- Closes the back of a robot's elbow gearbox against knocks and dirt. The room behind it is dry: a separate wall holds the oil.
- Datum: the gearbox's main axis.
- Casting: flat rear face with eight rounded corners, about 192 x 184 mm, round a 168 mm chamber. Eight M5 threads on a 182 mm circle, the first at 22.5°.
- The machine builder can pass lines of his own through on the axis, in a rubber grommet made for a 64 mm hole in 3 mm sheet.
- It comes off for work on the robot's cable harness, which enters the room from the side; hands touch its rim.
- Metal dust; no load beyond a knock. 3,000 a year.

With no oil or pressure behind it, a flat plate is enough. The grommet wants 3 mm sheet, so I take 3.04 mm DC01, which is also stiff enough to lie flat between eight screws without ribs or a folded rim.

The screws stand only 7 mm outside the chamber's edge, so a round lid over them would overhang the casting's flats. I let the outline follow the casting's own eight-sided face: no ledge catches a sleeve, and the whole face is covered.

Laser cutting makes the outline, the eight 5.5 mm holes and the 64 mm hole in one go, without a tool to pay for. Tumbling then takes the sharpness off the rim, and black paint keeps the steel from rusting.

CAD program (CadQuery, mm):

```python
"""Gearbox lid."""

import cadquery as cq

CLEAR = {3: 3.4, 4: 4.5, 5: 5.5, 6: 6.6, 8: 9, 10: 11, 12: 13.5, 16: 18}
PARTING, HALF, FACET, UNDER = -37, 92, 37, 96
LID_CIRCLE = 182
GEARBOX_LID = 3.04

gearbox_outline = [
    (-UNDER, PARTING),
    (-UNDER + 0.3, PARTING - 8),
    (-FACET, -HALF),
    (FACET, -HALF),
    (UNDER, -FACET),
    (HALF, FACET),
    (FACET, HALF),
    (-FACET, HALF),
    (-UNDER + 2, FACET),
]

outline = cq.Sketch().polygon(gearbox_outline + gearbox_outline[:1]).vertices().fillet(16)

result = (
    cq.Workplane("XY")
    .placeSketch(outline)
    .extrude(GEARBOX_LID)
    .faces(">Z")
    .workplane(origin=(0, 0, 0))
    .hole(64)
    .faces(">Z")
    .workplane(origin=(0, 0, 0))
    .polarArray(LID_CIRCLE / 2, 22.5, 360, 8)
    .hole(CLEAR[5])
)
```
